This plate carries everything on a small maze robot. We need 400 a year, for indoor use. Datum: the middle of the axle in plan, x right, y forward, in mm.

- Deck pillars, M3: (±26, ±56) and (±64.5, ±22).
- Motor mounts, M3 from below: (±43, ±12).
- Ball casters: snap into 14 mm holes at (0, ±54) and grip 3 ± 0.15 mm.
- Front sensor pillar, M3: (0, 29.5). Four side sensor pillars, M3, must slide along the diagonals from (±24, ±24) to (±38.5, ±38.5). All five have a steel washer, 9 mm across and 0.8 mm thick, on both sides of the plate.
- Wheels: 33.4 mm across, from x = 52 to 74 on each side, axis 9 mm above the plate's top. They come off sideways.

The plate must touch a flat wall before the lenses do. As set, these reach y = 62.4 in front, and at the front flanks a 2.5 mm radius about (±52.5, 36.9). Everything turns inside a 170 mm circle. The robot weighs 3.4 N; each screw clamps with 170 N.

The casters' grip fixes the thickness at 3 mm and the tolerance at ±0.15 mm. Extruded acrylic holds that; cast sheet strays further. Every feature goes straight through, so a laser cuts the whole plate without tooling.

The plate is 128 mm long, which puts its nose 1.6 mm ahead of the front lens. The front flanks slope at 44° and pass 0.65 mm outside the side lenses. Notches start at x = 51.5, 0.5 mm from the wheels, and are 33.5 mm long. At the plate's top the tyre is only about 28 mm long, so 2.7 mm stays free at each end. The notches are open outward, so a wheel comes off sideways. The corners beside them have a 3 mm radius and sweep a 152 mm circle.

M3 holes are 3.2 mm. The four diagonal slots have the same width, so a pillar can slide and turn. Its washers bear on about 35 mm² beside the slot, so the screw's 170 N press the acrylic with 5 MPa; without them the slot's edges would craze. The caster holes leave 3 mm of sheet at nose and tail, the plate's thinnest web.

CAD program (CadQuery, mm):

```python
"""Lower deck."""

import math
import cadquery as cq

M3_CLEAR = 3.2
DECK_T = 3
DECK_HALF_L = 64
NOSE_HALF_W, NOSE_R, FLANK_ANGLE = 29, 25, 44
TAIL_HALF_W, TAIL_R, TAIL_FLANK_R, TAIL_EAR_X = 25, 20, 250, 77
NOTCH_X, NOTCH_L, NOTCH_R, EAR_R = 51.5, 33.5, 0.5, 3
END_PILLAR_AT, SIDE_PILLAR_AT = (26, 56), (64.5, 22)
SLOT_FROM, SLOT_TO = 24, 38.5
CASTER_Y = 54
MOTOR_X = 47.5
CRADLE_SCREW_X, CRADLE_SCREW_PITCH = -4.5, 24
CASTER_HOLE_D = 14
NOSE_SENSOR_Y = 29.5


def pair(x, y):
    return [(-x, y), (x, y)]


def four(x, y):
    return pair(x, y) + pair(x, -y)


DECK_PILLARS = four(*END_PILLAR_AT) + four(*SIDE_PILLAR_AT)
CRADLE_SCREWS = four(MOTOR_X + CRADLE_SCREW_X, CRADLE_SCREW_PITCH / 2)


def near(body, points):
    """The upright edges of a plate that lie at these points."""
    edges = body.edges("|Z")
    return body.newObject(
        [edges.edges(cq.selectors.NearestToPointSelector((x, y, DECK_T / 2))).val() for x, y in points]
    )


def deck_plate():
    notch_y = NOTCH_L / 2
    ear_x = NOSE_HALF_W + (DECK_HALF_L - notch_y) / math.tan(math.radians(FLANK_ANGLE))
    plate = (
        cq.Workplane("XY")
        .moveTo(0, DECK_HALF_L)
        .lineTo(NOSE_HALF_W, DECK_HALF_L)
        .lineTo(ear_x, notch_y)
        .lineTo(NOTCH_X, notch_y)
        .lineTo(NOTCH_X, -notch_y)
        .lineTo(TAIL_EAR_X, -notch_y)
        .radiusArc((TAIL_HALF_W, -DECK_HALF_L), TAIL_FLANK_R)
        .lineTo(0, -DECK_HALF_L)
        .mirrorY()
        .extrude(DECK_T)
    )
    plate = near(plate, pair(NOSE_HALF_W, DECK_HALF_L)).fillet(NOSE_R)
    plate = near(plate, pair(TAIL_HALF_W, -DECK_HALF_L)).fillet(TAIL_R)
    plate = near(plate, pair(ear_x, notch_y) + pair(TAIL_EAR_X, -notch_y)).fillet(EAR_R)
    return near(plate, four(NOTCH_X, notch_y)).fillet(NOTCH_R)


holes = (
    cq.Workplane("XY")
    .pushPoints(DECK_PILLARS + [(0, NOSE_SENSOR_Y)] + CRADLE_SCREWS)
    .circle(M3_CLEAR / 2)
    .extrude(DECK_T)
)
caster_holes = (
    cq.Workplane("XY")
    .pushPoints([(0, CASTER_Y), (0, -CASTER_Y)])
    .circle(CASTER_HOLE_D / 2)
    .extrude(DECK_T)
)
# The side sensors' pillars slide in these slots
slots = (
    cq.Workplane("XY")
    .polarArray((SLOT_FROM + SLOT_TO) / math.sqrt(2), 45, 360, 4)
    .slot2D((SLOT_TO - SLOT_FROM) * math.sqrt(2) + M3_CLEAR, M3_CLEAR)
    .extrude(DECK_T)
)

result = deck_plate().cut(holes).cut(caster_holes).cut(slots)
```
